This is the core of a combat robot's overhead rotor, turning at 600 rpm. Datum: the hub's face, on the axis, z up.

The hub has a 99.9 mm spigot and eight M10 cap screws on a 130 mm circle, astride the arms. Four steel arms, 62 by 16 mm, lie at 90 degrees with their undersides at z 20. Two opposite ones start at radius 190, with M12 screws at 205 and 275 (15 mm either side) and one at 345. Each of these two carries a low tooth beneath it, which at 600 rpm pulls outwards with 6 kN and bends the arm upwards with 0.6 kN m. The other two start at 286, with pairs at 305 and 375, and a 10 mm locking pin at 340. Two 24 mm wide tyres press up with 460 N each at radius 250, at z 1. A sheet deck lies at z 34.5, with M6 screws at radius 281 between the arms and 114 in line with them. It is 600 mm square, with the arms along its diagonals, and its edges bend down from 296.5 mm off the axis.

An arm's tip, at 707, may take 29 kN sideways before it bends. One needed, light.

Screws alone would shear under 29 kN at the tip, so each arm lies in a channel 62.3 mm wide. Walls about 12 mm thick or more, rising 14.5 mm beside the arm, take the blow as a couple. Only beside the arms that start at 286 are they thinner, over the last 10 mm: there the deck's bends cost them their outer corners, and leave 3 mm at the mouth. The M12 screws only hold the arm down and in, with 19 mm of thread.

7075-T6 gives the strength at little over a third of steel's weight. The plate is milled all round, because a melted edge could start a crack. What remains is a wheel: a 160 mm boss, four spokes and a 34 mm wide rim. The rim's underside is skimmed 1 mm deep over a 30 mm band, as a true track for the tyres.

The boss rises the full 34.5 mm, with the hub screws sunk in 18 mm bores. Beside the arms that start at 190, the walls run inwards to the boss as ribs and stiffen those spokes. Pockets nearer the centre leave a 4 mm web, with islands for the inner M6 screws.

The model, in FreeCAD:

```python
"""Rotor plate. A four-spoked wheel, milled all round. The underside of its rim is the friction track."""

import math
import FreeCAD as App
import Part
from FreeCAD import Vector

BASE_AF = 700  # across the flats of the octagon
ARMOUR_T = 3
TUBE = 25
MITRE = 22.5
RING_OUT = BASE_AF / 2 - ARMOUR_T
RING_MID = RING_OUT - TUBE / 2
ROTOR_W = 600
ROTOR_TOP = 260
DECK_T, DECK_R = 1.5, 2
ARM_W, ARM_T = 62, 16
BAR_ANGLES, BENT_ANGLES = (-45, 135), (45, 225)
BENT_START = 286
ARM_SCREW_Y, ARM_SCREW_PITCH = 15, 70
BAR_SCREW, BENT_SCREW = 205, 305  # radius of the inner pair
BAR_OUTER_SCREW = BAR_SCREW + 2 * ARM_SCREW_PITCH  # a single one, which takes the tooth's bending off the pairs
PLATE_T = 20  # at the rim and under the arms
PLATE_TOP = ROTOR_TOP - ARM_T
PLATE_Z = PLATE_TOP - PLATE_T
PLATE_H = ROTOR_TOP - DECK_T - PLATE_Z  # boss, ribs and channel walls reach up to the deck
TRACK_R, TRACK_W, TRACK_SKIM, RIM_W = 250, 30, 1, 34
PLATE_BOSS_D, PLATE_FILLET, CHANNEL_W = 160, 10, ARM_W + 0.3
BAR_SPOKE_W, BAR_SPOKE_END = 86, 368
BENT_SPOKE = [(0, 36), (TRACK_R, 54), (385, 44)]  # radius and half width
PLATE_WEB, BAR_POCKET, BENT_POCKET, SPOKE_FLANGE, ISLAND_D = 4, (80, 182), (84, 226), 13, 18
LOCK_X = 60
LOCK_D = 11
LOCK_R = math.hypot(RING_MID, LOCK_X)
STANDOFF_R = 281
RING_SCREW_R = 114
HUB_D = 100
HUB_PCD = 130
CLEAR = {3: 3.4, 4: 4.5, 5: 5.5, 6: 6.6, 8: 9, 10: 11, 12: 13, 16: 17.5}
CAP_HEAD = {5: 8.5, 6: 10, 8: 13, 10: 16, 12: 18, 16: 24}
UP = Vector(0, 0, 1)
SIDES = (1, -1)


def polar(radius, angle):
    return radius * math.cos(math.radians(angle)), radius * math.sin(math.radians(angle))


def circle_of(diameter, count, start=0):
    return [polar(diameter / 2, start + 360 * k / count) for k in range(count)]


def turn_xy(point, angle):
    c, s = polar(1, angle)
    return point[0] * c - point[1] * s, point[0] * s + point[1] * c


def turned(shape, angles):
    """A copy of the shape at each angle about the z axis."""
    return [shape.rotated(Vector(), UP, a) for a in angles]


def prism(points, height):
    corners = [Vector(x, y, 0) for x, y in points]
    return Part.Face(Part.makePolygon(corners + corners[:1])).extrude(UP * height)


def tube(outer, inner, height):
    return Part.makeCylinder(outer, height).cut(Part.makeCylinder(inner, height))


def fillet_uprights(solid, choose=lambda p: True):
    """Round the upright edges, chosen by where they stand."""
    middle = solid.BoundBox.Center.z
    edges = [e for e in solid.Edges if abs(e.CenterOfMass.z - middle) < 0.01 and choose(e.CenterOfMass)]
    return solid.makeFillet(PLATE_FILLET, edges)


def drill(solid, places, d, depth):
    """Flat-bottomed holes down the z axis of each place."""
    return solid.cut([Part.makeCylinder(d / 2, depth, Vector(x, y, z - depth)) for x, y, z in places])


HUB_SCREWS = circle_of(HUB_PCD, 8, MITRE)


def arm_screws(first):
    return [(first + k * ARM_SCREW_PITCH, s * ARM_SCREW_Y) for k in (0, 1) for s in SIDES]


BAR_SCREWS = arm_screws(BAR_SCREW) + [(BAR_OUTER_SCREW, 0)]
ARM_SCREWS = [turn_xy(p, a) for screws, angles in ((BAR_SCREWS, BAR_ANGLES), (arm_screws(BENT_SCREW), BENT_ANGLES)) for a in angles for p in screws]
LOCK_HOLES = [polar(LOCK_R, a) for a in BENT_ANGLES]
RING_SCREWS = circle_of(2 * RING_SCREW_R, 4, 45)
STANDOFFS = circle_of(2 * STANDOFF_R, 4)
DECK_FLAT = ROTOR_W / 2 - DECK_T - DECK_R  # where the deck's bends begin
SPOKE_ANGLE = BENT_ANGLES[0]  # the plate's outline and ribs are drawn with x along the bent arms and y along the bars
HUB_SCREW_SINK = CAP_HEAD[10] + 2


def both_sides(stations):
    return [(r, -half) for r, half in stations] + stations[::-1]


def boss_and_bars(height):
    # the boss's seam is turned into a bar
    boss = Part.makeCylinder(PLATE_BOSS_D / 2, height).rotated(Vector(), UP, 90)
    bars = Part.makeBox(BAR_SPOKE_W, 2 * BAR_SPOKE_END, height, Vector(-BAR_SPOKE_W / 2, -BAR_SPOKE_END, 0))
    return boss.fuse(bars).removeSplitter()


def standoff_lug(height):
    """Along x, from inside the rim to round the standoff's screw."""
    start, r = STANDOFF_R - 24, 12
    a, b = Vector(start, -r, 0), Vector(STANDOFF_R, -r, 0)
    c, d = Vector(STANDOFF_R, r, 0), Vector(start, r, 0)
    wire = Part.Wire([
        Part.LineSegment(a, b).toShape(),
        Part.Arc(b, Vector(STANDOFF_R + r, 0, 0), c).toShape(),
        Part.LineSegment(c, d).toShape(),
        Part.LineSegment(d, a).toShape(),
    ])
    return Part.Face(wire).extrude(UP * height)


def plate_outline(height):
    rim = tube(TRACK_R + RIM_W / 2, TRACK_R - RIM_W / 2, height)
    bent_spokes = turned(prism(both_sides(BENT_SPOKE), height), (0, 180))
    lugs = turned(standoff_lug(height), (45, 135, 225, 315))
    outline = rim.multiFuse([boss_and_bars(height)] + bent_spokes + lugs).removeSplitter()
    outline = fillet_uprights(outline, lambda p: math.hypot(p.x, p.y) < TRACK_R + RIM_W / 2 + 1)
    deck = Part.makeBox(2 * DECK_FLAT, 2 * DECK_FLAT, height, Vector(-DECK_FLAT, -DECK_FLAT, 0))
    return outline.common(deck.rotated(Vector(), UP, 45))


def plate_ribs(height):
    """What stands above the arms' seats: the boss, a rib along each side of the bars, and a wall on each side of the bent arms."""
    ribs = fillet_uprights(boss_and_bars(height), lambda p: abs(p.y) < PLATE_BOSS_D)
    channel = fillet_uprights(Part.makeBox(ROTOR_W, CHANNEL_W, height, Vector(BAR_POCKET[0], -CHANNEL_W / 2, 0)))
    ribs = ribs.cut(turned(channel, (90, 270)))
    walls = Part.makeBox(ROTOR_W, 2 * ARM_W, height, Vector(BENT_START, -ARM_W, 0))
    walls = walls.cut(Part.makeBox(ROTOR_W, CHANNEL_W, height, Vector(BENT_START, -CHANNEL_W / 2, 0)))
    outline = plate_outline(height)
    return [ribs] + [w.common(outline) for w in turned(walls, (0, 180))]


def spoke_pocket(stations, depth):
    """Along x, round the island that takes a ring screw."""
    pocket = fillet_uprights(prism(both_sides(stations), depth))
    return pocket.cut(Part.makeCylinder(ISLAND_D / 2, depth, Vector(RING_SCREW_R, 0, 0)))


SPOKE_POCKETS = {BAR_ANGLES: [(r, CHANNEL_W / 2) for r in BAR_POCKET],
                 BENT_ANGLES: [(r, BENT_SPOKE[0][1] + (BENT_SPOKE[1][1] - BENT_SPOKE[0][1]) * r / TRACK_R - SPOKE_FLANGE) for r in BENT_POCKET]}

ribs = [r.translated(UP * PLATE_T) for r in plate_ribs(PLATE_H - PLATE_T)]
part = plate_outline(PLATE_T).multiFuse(ribs).removeSplitter()
part = part.rotated(Vector(), UP, SPOKE_ANGLE)

for angles, stations in SPOKE_POCKETS.items():
    pocket = spoke_pocket(stations, PLATE_T - PLATE_WEB).translated(UP * PLATE_WEB)
    part = part.cut(turned(pocket, angles))

part = part.cut(tube(TRACK_R + TRACK_W / 2, TRACK_R - TRACK_W / 2, TRACK_SKIM))
part = drill(part, [(0, 0, PLATE_H)], HUB_D, PLATE_H)
part = drill(part, [(x, y, PLATE_H) for x, y in HUB_SCREWS], HUB_SCREW_SINK, PLATE_H - PLATE_T)
for places, d in ((HUB_SCREWS, CLEAR[10]), (ARM_SCREWS, 12), (RING_SCREWS, 6), (STANDOFFS, CLEAR[6]), (LOCK_HOLES, LOCK_D)):
    part = drill(part, [(x, y, PLATE_T) for x, y in places], d, PLATE_T)

result = part.removeSplitter()
Part.show(result)
```
